Needed: the axle for the two front wheels of a hydraulic floor jack, 50,000 a year. It doesn't rotate, and it also ties the two side plates together. Distances are from the jack's mid-plane, alike on both sides.

- Side plates: inner faces at 40 mm, 5.5 mm thick, with 12.2 mm holes. The axle must hold them at that spacing.
- Outside each plate, in order: a steel bush of 12.3 mm bore and 17 mm length on which the wheel turns, a 2.5 mm washer, a 2.5 mm spring washer and an M12 nut 10.8 mm high. The nut clamps the whole stack.
- Each wheel pushes up with 10.3 kN, centred at 55.4 mm.
- Between the plates, the lowered linkage comes within 14 mm of the axle's centre line.
- Damp garages, concrete floors.

The wheel hangs outside the plate, so bending decides this piece. From the plate's middle to the wheel's middle is 12.65 mm, which gives 10.3 × 12.65 = 130 Nm. In the 12 mm end that is 770 MPa, counting no help from the clamped bush. So the axle is 42CrMo4, toughened to about 38 HRC.

Between the plates it is 15 mm thick and 80 mm long, and its two shoulders set the spacing. Against a 12.2 mm hole each shoulder is only 1.4 mm wide, so the nuts get a modest 35 Nm. The linkage still passes with 6 mm to spare.

Each end reaches 80.3 mm from the middle, 2 mm past its nut. The M12 thread takes the last 16 mm, so the bush sits wholly on plain shank and the highest bending falls clear of the thread. Both ends are extruded on a header and the threads rolled, then the axle is zinc plated.

The model, in FreeCAD:

```python
"""Front axle."""

import FreeCAD as App
import Part
from FreeCAD import Vector

PLATE_T, INSIDE = 5.5, 40  # the side plates' thickness, and their inner faces from the mid-plane
OUTSIDE = INSIDE + PLATE_T
AXLE_D = 15
BUSH_L = 17
NUTS = {12: (18, 10.8), 8: (13, 6.8)}  # ISO 4032: across flats, height
WASHERS = {12: (13, 24, 2.5), 8: (8.4, 16, 1.6)}  # ISO 7089: bore, outside, thickness
SPRING_WASHERS = {12: (12.2, 21.1, 2.5), 8: (8.1, 14.8, 2)}  # DIN 127 B


def stack(d):
    """The height of washer, spring washer and nut."""
    return WASHERS[d][2] + SPRING_WASHERS[d][2] + NUTS[d][1]


def both_ways(half):
    """The outline of a shaft that is alike at both ends, from the half above z = 0."""
    return [(r, -z) for r, z in reversed(half)] + half


def threaded_end(d, z):
    return [(d / 2, z - d / 8), (d * 3 / 8, z), (0, z)]


AXLE_TIP = OUTSIDE + BUSH_L + stack(12) + 2
AXLE_OUTLINE = both_ways([(AXLE_D / 2, INSIDE), (6, INSIDE), *threaded_end(12, AXLE_TIP)])

points = [Vector(r, 0, z) for r, z in AXLE_OUTLINE]
profile = Part.Face(Part.makePolygon(points + points[:1]))
result = profile.revolve(Vector(0, 0, 0), Vector(0, 0, 1), 360)
Part.show(result)
```
